An aircraft's nose leg has a round tow lug on each side, 15.9 mm in diameter and 45 mm long, and this part fits over one of them. Its side is carried by the end of a 17 mm steel tube arm, and it must turn freely on the lug as the tow bar is raised and lowered. The lug loads it with up to 1,330 N square to its axis. When the fork closes, the part can arrive about 3 mm off the lug's axis and must find its own way on. Each bar has two, one for either side, so the yearly need is 6,000. It is used in rain and grit.

The lug leaves little to choose inside: a 16.7 mm bore gives 0.8 mm of clearance, enough to turn with some grit in it. A 2.5 mm flare widens the mouth to 21.7 mm and catches a lug 2.9 mm off its axis; play in the other socket gives the rest.

Both ends are flared, so the same piece fits either side of the fork. At 48 mm long it covers the whole lug.

The outside is 24 mm, which leaves a wall of 3.65 mm to weld the arm to. S355 thick-wall tube is sawn, faced and drilled with a stock drill size. The bore is masked from the powder coat to keep its clearance, so it needs a little oil. The outer rims are broken by 0.5 mm.

The part in CadQuery (millimetres):

```python
"""Socket."""

import cadquery as cq

EDGE = 0.5
SOCKET_D = 24
SOCKET_L = 48
SOCKET_BORE = 16.7  # for the standard round 5/8 in (15.9) tow lugs of a nose strut
SOCKET_FLARE = 2.5  # leads the lug in

socket = (
    cq.Workplane("XY")
    .cylinder(SOCKET_L, SOCKET_D / 2)
    .faces(">Z")
    .workplane()
    .hole(SOCKET_BORE)
)
socket = socket.edges("%CIRCLE").edges(cq.selectors.RadiusNthSelector(0)).chamfer(SOCKET_FLARE)
socket = socket.edges("%CIRCLE").edges(cq.selectors.RadiusNthSelector(-1)).chamfer(EDGE)

result = socket
```
